Design the ram that links a pipettor's ball screw to its exchangeable head. Zero is the screw's axis; points are (x, y) in mm.

From above come the nut, with a 27 mm flange and M3 screws at (0, ±10.5), and two guides with M5 threads 9.5 mm long at (0, ±40). The 8 mm screw runs on down through the ram. Below sit two pot magnets, 25 mm in diameter, with 8 mm long M5 studs at (±19, 0). Each holds 150 N on a steel disc of the head.

The head's seals drag with 154 N in both directions. Pushing tips off takes 410 N downward. An 8 mm proximity sensor looks down on the ram at (0, 27).

Walls stand at x = ±47 and y = ±56. Keep it light, since the carriage's weight can come to rest on a hand. Indoor use; 300 a year.

Everything fastens to two parallel faces, so the ram is a flat plate milled from 6061-T6 and anodised.

The magnets pull with 300 N against 154 N of seal drag. The head therefore follows the ram upward without a gap, and a reversal loses no motion. The plate is 64 mm wide, which backs the magnets fully: their outer edges lie at x = 31.5.

Lengthwise it measures 96 mm, 8 mm beyond each guide's axis. The four corners carry nothing and are cut off, which saves about 90 g. The top stays whole at (0, 27) as the sensor's target.

At 18 mm thick it takes the guides' threads over their full length and hardly bends. Tip ejection puts 205 N on each magnet, 19 mm from the middle: 205 x 19 / 3,800 mm³ = 1 MPa.

The middle hole is 9 mm, so the screw passes with 0.5 mm all round.

The part in build123d (millimetres):

```python
"""Ram."""

from build123d import *

MAGNETS = [(-19, 0), (19, 0)]
RAM_H = 18
RAM_GUIDES = [(0, -40), (0, 40)]
NUT_BOLTS = [(0, -10.5), (0, 10.5)]
UP = (0, 0, 1)
THREAD = {3: 0.5, 4: 0.7, 5: 0.8}
CUT, ORIGIN = Mode.SUBTRACT, [(0, 0)]


def xy(points, z, at=(0, 0)):
    return [(at[0] + x, at[1] + y, z) for x, y in points]


def seats(points, way=UP):
    return [Location(Plane(p, z_dir=way)) for p in points]


def bosses(points, way, d, length, mode=Mode.ADD):
    """Rounds that end at the points, where their faces look along way."""
    with Locations(*seats(points, way)):
        Cylinder(d / 2, length, align=(Align.CENTER, Align.CENTER, Align.MAX), mode=mode)


def holes(points, way, d, depth):
    bosses(points, way, d, depth, CUT)


def taps(points, way, m, depth):
    """Blind threads, with the tap drill three pitches deeper."""
    holes(points, way, m, depth)
    holes(points, way, m - THREAD[m], depth + 3 * THREAD[m])


def outline(points, plane=Plane.XY):
    """A polygon; a third number rounds that corner."""
    with BuildSketch(plane) as s:
        with BuildLine():
            Polyline([p[:2] for p in points], close=True)
        make_face()
        for x, y, r in (p for p in points if len(p) == 3):
            fillet(s.vertices().sort_by_distance((x, y, 0))[0], r)
    return s.sketch


def mirrored(half):
    return half + [(p[0], -p[1], *p[2:]) for p in half[::-1]]


with BuildPart() as p:
    extrude(outline(mirrored([(-32, 10, 6), (-8, 48, 6), (8, 48, 6), (32, 10, 6)])), RAM_H, UP)
    holes(xy(ORIGIN, RAM_H), UP, 9, RAM_H)
    holes(xy(RAM_GUIDES + MAGNETS, RAM_H), UP, 5, RAM_H)
    taps(xy(NUT_BOLTS, RAM_H), UP, 3, 7)

result = p.part
```
